- Middle gear of a blind drive: takes 0.19 N m from a small pinion and passes it on, slowed 2.5 to 1. Double at a stall; 100 rpm.
- Turns on a fixed 3 mm pin, in a bought bronze bush 5.03 outside and 8 long.
- z runs along the pin from the front thrust face; the rear one is at 9.2.
- Output gear, centre 16.8 away: 40 teeth, module 0.6, 20°, shift -0.3, z 0.4 to 4.9. Behind it is only an 8 mm hub.
- Driving pinion, 16.8 away on the other side: 16 teeth, module 0.6, shift +0.3, z 3 to 9. It also turns 2.5 times as fast as this part.
- Walls 13 mm from the pin, but a post for the worm's bearing stands as near as 8.8 mm, up to z 5. Greased, -20 to 55 °C.
- 100,000 a year, at a low price.

The ratio and centres call for a 16-tooth pinion and a 40-tooth gear on one axis. At this volume pressing both together from iron powder beats hobbing and joining two parts. Two lower punches form the step.

The pinion is the hard-worked end. Its teeth carry 0.19 / 0.0048 = 40 N when running and 80 N at a stall, about 80 MPa at the root over the 4.5 of shared width. The part is therefore hardened after sintering. A shift of +0.3 thickens its roots and avoids undercut; the gear has -0.3, so both meshes keep the 16.8 centres.

The pinion is 5.3 long and covers the output gear's full width. The gear behind it is 3.5 wide and clears the 8 mm hub by about 0.4.

Total length is 8.8, which leaves 0.4 of end play. The bore is ground to 5 after hardening, so the bush presses in true, with a lead-in at the gear's end.

The model, in CadQuery:

```python
"""Lay gear. The front thrust face, the brief's z = 0, lies at Z = 21 here."""

import math
import cadquery as cq

LEAD_IN = 0.3  # chamfer at the mouth of a close fit
MODULE, PINION_TEETH, GEAR_TEETH, SHIFT = 0.6, 16, 40, 0.3
PRESSURE_ANGLE = 20
METAL_BACKLASH = 0.04
LAY_BUSH_OD = 5
GEAR_FRONT, GEAR_MID, GEAR_BACK = 21.4, 26.5, 30  # faces of the spur gears
END_PLAY = 0.2  # on each side of this gear
PINION_FRONT = GEAR_FRONT - END_PLAY


def polar(radius, angle):
    return radius * math.cos(angle), radius * math.sin(angle)


def gear_outline(module, teeth, shift, backlash, z):
    """Involute teeth with rounded roots; the first tooth points along X."""
    angle = math.radians(PRESSURE_ANGLE)
    pitch = module * teeth / 2
    base, tip, root = pitch * math.cos(angle), pitch + module * (1 + shift), pitch - module * (1.25 - shift)
    start, step = max(base, root + 0.25 * module), 2 * math.pi / teeth

    def half(radius):
        roll = math.acos(base / radius)
        return (math.pi / 2 + 2 * shift * math.tan(angle)) / teeth - backlash / (2 * pitch) + math.tan(angle) - angle - math.tan(roll) + roll

    radii = [start + (tip - start) * (k / 4) ** 1.5 for k in range(5)]
    outline = cq.Workplane("XY", origin=(0, 0, z)).moveTo(*polar(start, -half(start)))
    for middle in (k * step for k in range(teeth)):
        outline = (
            outline
            .spline([polar(r, middle - half(r)) for r in radii[1:]], includeCurrent=True)
            .lineTo(*polar(tip, middle + half(tip)))
            .spline([polar(r, middle + half(r)) for r in radii[-2::-1]], includeCurrent=True)
            .threePointArc(polar(root, middle + step / 2), polar(start, middle + step - half(start)))
        )
    return outline.close()


def make_lay_gear():
    """Pinion in front, gear behind"""
    pinion = gear_outline(MODULE, PINION_TEETH, SHIFT, METAL_BACKLASH, PINION_FRONT).extrude(GEAR_MID - PINION_FRONT)
    gear = gear_outline(MODULE, GEAR_TEETH, -SHIFT, METAL_BACKLASH, GEAR_MID).extrude(GEAR_BACK - GEAR_MID)
    return (
        pinion.union(gear)
        .faces(">Z")
        .workplane(origin=(0, 0, 0))
        .cskHole(LAY_BUSH_OD, LAY_BUSH_OD + 2 * LEAD_IN, 90)
    )


result = make_lay_gear()
```
